- One stage's shell in a stacked pump: it guides water from one impeller to the next and carries the shells above.
- Datum: top of the shell below, 138 mm across with an R5 corner. The shell above sits on this one in the same way, 45 mm higher.
- Inside: a vane plate, 120 mm across and 1 thick, at 32 to 33, with 11 mm vanes above it, welded to the shell's top.
- Next impeller's eye: 54 mm outside, passes through the top. A ring pack with a 94 mm flange is welded round it.
- Two binding straps pass outside, 71 mm from the axis.
- Loads: up to 3.5 bar from outside; 4.4 kN down through the stack.
- 17 m³/h of clean water, to 70 °C.
- 15,000 a year, three per pump.

With 15,000 a year, a drawn shell in 1 mm 304 sheet pays for its dies and welds readily to the vanes. The sheet is thick enough: 3.5 bar on a 69 mm radius gives 24 MPa, and a wall held round every 45 mm buckles only near 70 bar. The stack's load, 3.5 bar on the ring between the 138 mm wall and the 54 mm eye, gives 10 MPa along the wall. At the nest, the cone turns it into at most 1.5 kN of hoop tension; some 12 mm of sheet share this, at 125 MPa against 304's 210. The flat top would yield alone under its own stage's 1.2 bar, so it needs the vanes and vane plate welded under it.

The wall is 138 mm outside. Round the vane plate that leaves an 8 mm ring, where 17 m³/h flows at 1.5 m/s. The top's underside lies at 44, right on the vanes, and its 57 mm hole clears the impeller's eye by 1.5.

The lower edge locates the stack without a machined part. It widens through a 25° cone, which sits on the rounded corner below and centres itself there. A skirt of 138.3 mm bore then hangs 8 mm below the datum, with 0.15 a side. Outside it measures 140.3, so the straps at 71 mm radius pass it.

CAD program (OpenSCAD, mm):

```openscad
// Chamber.

$fn = 360;

PITCH = 45;
THIN = 1;
CHAMBER_D = 138;
CHAMBER_R = 5;
THROAT_D = 57;
SKIRT = 9;
NEST_ANGLE = 25;
SHEET_GAP = 0.15;
NEST_Z = (CHAMBER_R + THIN - CHAMBER_R * cos(NEST_ANGLE)) / sin(NEST_ANGLE) - CHAMBER_R;
BELL = THIN + SHEET_GAP;
BELL_Z = NEST_Z - BELL / tan(NEST_ANGLE);
DROP = THIN * tan(NEST_ANGLE / 2);  // the inner corners of the nest sit this much lower
ARC_STEP = 5;  // degrees per segment of a fillet

// corners of the section: [r, z] or [r, z, fillet radius]
CHAMBER = [
    [THROAT_D / 2, PITCH],
    [CHAMBER_D / 2, PITCH, CHAMBER_R],
    [CHAMBER_D / 2, NEST_Z, 2],
    [CHAMBER_D / 2 + BELL, BELL_Z, CHAMBER_R + THIN],
    [CHAMBER_D / 2 + BELL, 1 - SKIRT]
];
INSIDE = [
    [CHAMBER_D / 2 + BELL - THIN, 1 - SKIRT],
    [CHAMBER_D / 2 + BELL - THIN, BELL_Z - DROP, CHAMBER_R],
    [CHAMBER_D / 2 - THIN, NEST_Z - DROP, 2 + THIN],
    [CHAMBER_D / 2 - THIN, PITCH - THIN, CHAMBER_R - THIN],
    [THROAT_D / 2, PITCH - THIN]
];

corners = concat(CHAMBER, INSIDE);

function point(p) = [p[0], p[1]];
function unit(v) = v / norm(v);

// arc of the given radius, tangent to both sides of corner p between a and b
function fillet(a, p, b, radius) =
    let (
        u = unit(a - p),
        v = unit(b - p),
        half = acos(u * v) / 2,
        centre = p + unit(u + v) * radius / sin(half),
        first = p + u * radius / tan(half) - centre,
        start = atan2(first[1], first[0]),
        sweep = -sign(cross(u, v)) * (180 - 2 * half),
        steps = ceil(abs(sweep) / ARC_STEP)
    )
    [for (i = [0 : steps])
        let (angle = start + sweep * i / steps)
        centre + radius * [cos(angle), sin(angle)]];

module section() {
    n = len(corners);
    polygon([
        for (i = [0 : n - 1])
            let (p = corners[i])
            each len(p) == 3
                ? fillet(point(corners[(i + n - 1) % n]), point(p), point(corners[(i + 1) % n]), p[2])
                : [p]
    ]);
}

rotate_extrude() section();
```
